This part closes the rear of a pipe blaster's body and carries the rear wheel plate. Measure from the body's end face. Forward of it, the 42 mm bore holds a bearing whose rear face is 9.1 mm in; a lock ring sweeps 38.7 mm across, down to 6.1 mm in. The 30 mm spindle ends 12.9 mm behind the face, on a leather disc 41.6 mm across, squeezed to 2.6 mm by a cover whose 41.9 mm spigot enters 1.5 mm. Between lock ring and disc come a 38 × 5 lip seal and, behind it, a 38 × 6 dust cup. Leaking air must escape visibly before it reaches them. Four M5 and four M3 screws, alternating every 45° on a 51 mm circle, pass into the body. A snagged wheel puts 87 Nm of tilt on the joint. Legs pass 48 mm from the axis. Yearly need: 120.

The stack sets the length. Behind the body's face I need 12.9 mm to the disc, 2.6 for the disc and 1.5 for the cover's spigot: 17.0 in all. A 9 mm spigot in the body's bore centres the part and stops 0.1 short of the bearing.

Inside, a 40 mm recess clears the lock ring. Next comes a 1.3 mm shoulder on the bearing's side of the seal, so that a leak presses the seal home. The 38 mm seat takes seal and cup and ends 6.8 mm behind the face. Four 5 mm vents fit between there and the disc's step, at 22.5°, midway between the screws, with 4.5 mm of metal to the larger holes.

The flange matches the screws at 60 mm across. Tilting about its rim, 87 Nm pulls the worst M5 screw with about 1 kN, which is light. All seats are round and coaxial, so I turn it from S235, drill it in a jig and paint the rim alone. The spigot has only 0.03 mm of play in the body's bore, less than a coat of paint takes up, so it is masked, as are the bores and the clamped faces.

CAD program (OpenSCAD, mm):

```openscad
// Retainer.

$fn = 192;
eps = 0.01;

EDGE = 0.5;  // the usual chamfer
LEAD = 1;  // lead-in of seats and threads
CLEAR_M3 = 3.4;  // clearance holes
CLEAR_M5 = 5.5;
SLIP = 0.03;  // keyed and piloted fits
WIPER_ROOM = 4.8;
REAR_COLLAR_D = 60;
REAR_SCREW_R = 25.5;
RING_GROOVE_W = 2;  // round the retainer, through the vents
RING_GROOVE_DEPTH = 0.7;
SCREW_ANGLE = 45;  // first of the four M5 screws; the M3 screws start at 0
REAR_BEARING = [30, 42, 10];  // 3806-2RS, double-row angular contact; it locates the spindle against 1.2 kN of pressure and seal preload
SEAL = [30, 38, 5];  // shaft seals with a dust lip, on hardened lands
RETAINER_LENGTH = 17;
RETAINER_SPIGOT = 9;
CLIP_ROOM_D = 40;
CLIP_ROOM = 3.5;
CHAMBER_D = 38.5;
CUP_FLOOR = 1.2;
SEAL_SHOULDER_D = 32;  // on the bearing's side: a leak presses the seal onto it
SEAL_SHOULDER_T = 1.3;
VENT_D = 5;
VENT_ANGLE = 22.5;
DISC_D = 42;
DISC_T = 3;
DISC_SQUEEZE = 0.4;
COVER_ENTRY = 1.5;

DISC_SEAT = -RETAINER_LENGTH + COVER_ENTRY + DISC_T - DISC_SQUEEZE;
CLIP_FLOOR = RETAINER_SPIGOT - CLIP_ROOM;
SEAL_SEAT = CLIP_FLOOR - SEAL_SHOULDER_T;
CUP_LENGTH = CUP_FLOOR + WIPER_ROOM;
SEAL_MOUTH = SEAL_SEAT - SEAL[2] - CUP_LENGTH;
VENT_AT = SEAL_MOUTH - 0.2 - VENT_D / 2;
RING_GROOVE_D = REAR_COLLAR_D - 2 * RING_GROOVE_DEPTH;
RING_GROOVE = [VENT_AT + RING_GROOVE_W / 2, VENT_AT - RING_GROOVE_W / 2];

RETAINER = [
    [CLIP_ROOM_D, RETAINER_SPIGOT],
    [REAR_BEARING[1] - SLIP, RETAINER_SPIGOT, 0.3],
    [REAR_BEARING[1] - SLIP, 0],
    [REAR_COLLAR_D, 0, EDGE],
    [REAR_COLLAR_D, RING_GROOVE[0]],
    [RING_GROOVE_D, RING_GROOVE[0]],
    [RING_GROOVE_D, RING_GROOVE[1]],
    [REAR_COLLAR_D, RING_GROOVE[1]],
    [REAR_COLLAR_D, -RETAINER_LENGTH, EDGE],
    [DISC_D, -RETAINER_LENGTH, 0.3],
    [DISC_D, DISC_SEAT],
    [CHAMBER_D, DISC_SEAT],
    [CHAMBER_D, SEAL_MOUTH - LEAD],
    [SEAL[1], SEAL_MOUTH],
    [SEAL[1], SEAL_SEAT],
    [SEAL_SHOULDER_D, SEAL_SEAT],
    [SEAL_SHOULDER_D, CLIP_FLOOR],
    [CLIP_ROOM_D, CLIP_FLOOR]
];

// The point at a distance from one (diameter, z) corner towards another, as (radius, z).
function towards(from, to, distance) =
    let (a = [from[0] / 2, from[1]], b = [to[0] / 2, to[1]])
    a + (b - a) * distance / norm(b - a);

// The closed outline (radius, z) through corners (diameter, z[, chamfer]).
function chamfered(corners) =
    let (n = len(corners))
    [for (i = [0 : n - 1])
        let (c = corners[i], before = corners[(i + n - 1) % n], after = corners[(i + 1) % n])
        each len(c) == 2
            ? [[c[0] / 2, c[1]]]
            : [towards(c, before, c[2]), towards(c, after, c[2])]];

module four(radius, first = SCREW_ANGLE) {
    for (k = [0 : 3])
        rotate([0, 0, first + 90 * k])
            translate([radius, 0, 0])
                children();
}

module screw_hole(d) {
    translate([0, 0, -RETAINER_LENGTH - eps])
        cylinder(d = d, h = RETAINER_LENGTH + 2 * eps);
}

difference() {
    rotate_extrude()
        polygon(chamfered(RETAINER));
    four(REAR_SCREW_R)
        screw_hole(CLEAR_M5);
    four(REAR_SCREW_R, 0)
        screw_hole(CLEAR_M3);
    // they blow when the disc is worn
    translate([0, 0, VENT_AT])
        four(0, VENT_ANGLE)
            rotate([0, 90, 0])
                cylinder(d = VENT_D, h = REAR_COLLAR_D);
}
```
